The spool of an oil swivel stands up through a 116 mm hole in a grapple's deck. Something must hold it down and make it turn with the deck, without pushing it sideways, because its seals can't take that.

Datum: the turning axis and the deck's top face. The spool has a 70 mm collar whose top lies 0.8 mm below the deck's face. Above the collar it is 60 mm round, with two flats 44 mm apart that run at 34° to the deck's x axis. Two hose ends screw into its top later.

The deck can be tapped between its hole and a circle of screw heads that begins at R77. Seal drag is up to about 100 N m. Rain and mud fall on it. One per grapple, 150 a year.

A flat plate with a shaped hole does both jobs: its rim lies over the collar and its straight sides catch the flats. I laser-cut it from 6 mm S355 and paint it.

The hole is a 61.5 mm circle cut off by two sides 45.5 mm apart, turned to 34°. That is 1.5 mm more than the spool in both measures. The spool can float by 0.75 mm each way, so errors between deck and swivel don't load the seals while the grapple isn't turning. The price is a little lost motion when the turning direction changes.

The plate is 150 mm across and covers the deck's hole with 17 mm to spare all round. Four M6 x 16 screws on a 132 mm circle hold it, each through a steel bush in a slot. It lifts off once the hose ends are out.

A plate screwed down tight would push the spool sideways in turning. If deck and swivel are out of line across the flats, one side catches first, and 100 N m on a lever of 19.6 mm makes 5.1 kN. So the four slots, 10.4 mm wide and 12.4 mm long, run across the flats, each round a steel bush 10 mm across and 6.5 mm long. The screws, with 18 mm washers, clamp the bushes, not the plate, and it slides until both sides bear. The slots' straight part gives 1 mm each way. Turning the plate against the bushes uses 0.14 mm of that, which leaves more than the spool's float of 0.75 mm.

Friction still pushes. At a coefficient of 0.2, two sides with 2.6 kN each make 1.0 kN along the flats, and two bushes with 0.9 kN each make 0.4 kN across them: 1.1 kN together. The spool's upper guide tape then bears 1.4 kN on 56 x 5.4 mm, under 5 MPa. PTFE tape stands that, and keeps it off the seals. The plate can also lift 0.5 mm under its washers, so the spool can rise 1.3 mm; its oil grooves still stay between their seals.

CAD program (CadQuery, mm):

```python
"""Swivel cover. It keeps the spool down and makes it turn with the deck, with play."""

import cadquery as cq

SPOOL_HEAD = (60, 17.8)
SPOOL_FLATS = 44
SPOOL_TURN = 34
COVER_D, COVER_T, COVER_PCD, COVER_PLAY = 150, 6, 132, 1.5
SLIDE_SLOT = (12.4, 10.4)  # (long, wide), round bushes 10 x 6.5: the plate slides across the flats until both sides bear

flats = (
    cq.Workplane("XY")
    .rect(COVER_D, SPOOL_FLATS + COVER_PLAY)
    .extrude(COVER_T)
    .rotate((0, 0, 0), (0, 0, 1), SPOOL_TURN)
)
opening = cq.Workplane("XY").circle((SPOOL_HEAD[0] + COVER_PLAY) / 2).extrude(COVER_T).intersect(flats)

slots = (
    cq.Workplane("XY")
    .polarArray(COVER_PCD / 2, 0, 360, 4, rotate=False)  # all four slots run the same way
    .slot2D(*SLIDE_SLOT, angle=SPOOL_TURN + 90)
    .extrude(COVER_T)
)

cover = cq.Workplane("XY").circle(COVER_D / 2).extrude(COVER_T).cut(opening).cut(slots)

result = cover
```
